Where the cable leaves an LC plug it needs a flexible guard that spreads a sideways pull, so the fibre doesn't bend tighter than 30 mm radius. Lengths in mm from the plug body's rear face; the body is 5.3 square.

1. A bare brass neck, 3.4 across, shows from 0 to 0.8.
2. A crimped brass sleeve follows to 8.8, at most 4.07 across.
3. A shrink tube covers the sleeve's tail and the jacket from 6.3 to 20.7. On the jacket it is 3.34 across.
4. The cable is 2.8 across and may be pulled to any side.
5. Plugs sit 6.25 apart.
6. No longer than 33.
7. It is pushed on by hand from the cable's side, last of all, and must then stay on.
8. Indoor racks, −5 to 65 °C; 100,000 a year.

The part must stretch on and then bend, so it is injection-moulded in TPE round a core pin, and stripped off the pin while its lip gives.

The bore over the sleeve is 3.82 mm, so it stretches 0.25 mm. In front, a lip with a 3.4 mm bore drops onto the bare neck and hooks before the sleeve. The bore then narrows past the shrink tube to 2.9 at the exit.

The outside falls from 5.3 mm to 4.2 over a length of 27.5, so stiffness fades toward the cable. Four pairs of slots, 0.6 mm wide, soften the rear half. Each pair leaves two strips 1.0 mm wide and is turned a quarter from the last, so the boot can bend in both planes. Blades in the mould's halves form the slots and steady the long pin. The bend radius still has to be tested.

The model, in FreeCAD:

```python
"""LC boot."""

from math import sqrt
import FreeCAD as App
import Part
from FreeCAD import Vector

CABLE_D = 2.8
BLOCK_END = 19.3
NECK_D = 3.4
SLEEVE_WALL = 0.35
LC_SLEEVE_L = 8
YARN_ROOM = 0.2
CRIMP_BITE = 0.08
SHRINK_END = 40  # it ends between the boot's slots
SHRINK_BORE = 2
SHRINK_WALL = 0.35
BOOT_END_D, BOOT_END_R, SLOT_R = 4.2, 0.3, 0.2
BOOT_EXIT_D, BOOT_GRIP, BOOT_LIP = 2.9, 0.25, 0.8  # stretched over the sleeve, with a lip that hooks before it
LC_BOOT_D, LC_BOOT_MID_D, LC_BOOT_L, LC_BOOT_WEB = 5.3, 4.9, 27.5, 1.0
LC_SLOTS = [(17.8, 0.6), (19.1, 0.6), (21.8, 0.6), (23.2, 0.6)]


def closed_on(d, bore, wall):
    """Outside diameter of a tube that is crimped or shrunk to a bore of d; it keeps its section."""
    return sqrt(d ** 2 + 4 * wall * (bore + wall))


def boot_mouth(neck_d, grip_l):
    """A boot's lead-in, lip and grip on the sleeve."""
    r, lip_end = (closed_on(neck_d - CRIMP_BITE, neck_d + YARN_ROOM, SLEEVE_WALL) - BOOT_GRIP) / 2, BOOT_LIP - 0.2
    return [(0, r), (lip_end - 0.2, neck_d / 2), (lip_end, neck_d / 2), (lip_end, r), (BOOT_LIP + grip_l, r)]


LC_BOOT_BORE = [*boot_mouth(NECK_D, LC_SLEEVE_L), (SHRINK_END - BLOCK_END, closed_on(CABLE_D, SHRINK_BORE, SHRINK_WALL) / 2 + 0.05),
                (LC_BOOT_L, BOOT_EXIT_D / 2)]

outside = [Vector(0, LC_BOOT_D / 2, 0), Vector(LC_BOOT_L / 2, LC_BOOT_MID_D / 2, 0), Vector(LC_BOOT_L, BOOT_END_D / 2, 0)]
spline = Part.BSplineCurve()
spline.interpolate(outside)
bore = Part.makePolygon([outside[-1], *[Vector(x, r, 0) for x, r in LC_BOOT_BORE[::-1]], outside[0]])
profile = Part.Face(Part.Wire([spline.toShape(), *bore.Edges]))
boot = profile.revolve(Vector(0, 0, 0), Vector(1, 0, 0), 360)

end_edges = [
    e for e in boot.Edges
    if isinstance(e.Curve, Part.Circle)
    and abs(e.Curve.Center.x - LC_BOOT_L) < 1e-4
    and abs(e.Curve.Radius - BOOT_END_D / 2) < 1e-4
]
boot = boot.makeFillet(BOOT_END_R, end_edges)

# Round-ended slots on both sides of a web
slot_y = (LC_BOOT_D + LC_BOOT_WEB) / 2
for k, (x, width) in enumerate(LC_SLOTS):
    slot = Part.makeBox(width, LC_BOOT_D, 2 * LC_BOOT_D, Vector(x - width / 2, slot_y - LC_BOOT_D / 2, -LC_BOOT_D))
    slot = slot.makeFillet(SLOT_R, [e for e in slot.Edges if abs(e.Curve.Direction.z) > 0.5])
    angles = (90, 270) if k % 2 == 0 else (0, 180)
    for angle in angles:
        boot = boot.cut(slot.rotated(Vector(0, 0, 0), Vector(1, 0, 0), angle))

result = boot
Part.show(result)
```
